In a furnace transformer the 220 V primary must be kept apart from the 65 V secondary wound round it, which feeds heating elements near the user. The finished primary measures 113 × 178 mm outside with 19 mm corner radii; both windings are 108 mm high and stand 5 mm above the bottom of a core window 120 mm high, and the core's outer limb stands 23.5 mm from the primary's side, a space shared with the 15 mm thick secondary. The windings may reach 130 °C before a cut-out acts, and are soaked in varnish together; 300 transformers are made a year, with one such barrier each.

What separates the two windings must fit a finished coil closely, stand 130 °C and bear the pressure of heavy strip wound over it. Glass cloth wound straight onto the primary does all three: it takes the coil's own shape, doesn't soften at that heat and lets the varnish soak in. It also needs no mould.

The layer is 2 mm thick, 117 × 182 mm outside. With the 15 mm secondary on top, 6.5 mm stays free to the core's limb for air.

Height matters more than thickness. At 118 mm the barrier stands 5 mm beyond the windings at each end, so the way from one winding to the other over its edge is 5 + 2 + 5 = 12 mm. Cut level with the windings, it would leave only its own 2 mm. At the bottom of the window the barrier stands on the core's steel, which bridges its edge, so 5 + 5 = 10 mm is left there. The window is 120 mm high, so 2 mm remains at the top for lacing in the core's sheets.

CAD program (build123d, mm):

```python
"""Coil barrier, centred on the origin; the bottom of the core window is at z = -59."""

from build123d import *

TONGUE = 80
STACK = 140
FORMER_H = 1.5 * TONGUE - 2
FORMER_R = 3
FORMER_T = 2
PRIMARY_T = 14
BARRIER_T = 2
under = FORMER_T + PRIMARY_T
build = BARRIER_T
height = FORMER_H

with BuildPart() as layer:
    with BuildSketch():
        for out, mode in ((under + build, Mode.ADD), (under, Mode.SUBTRACT)):
            RectangleRounded(TONGUE + 1 + 2 * out, STACK + 2 * FORMER_R + 2 * out, FORMER_R + out, mode=mode)
    extrude(amount=height / 2, both=True)

result = layer.part
```
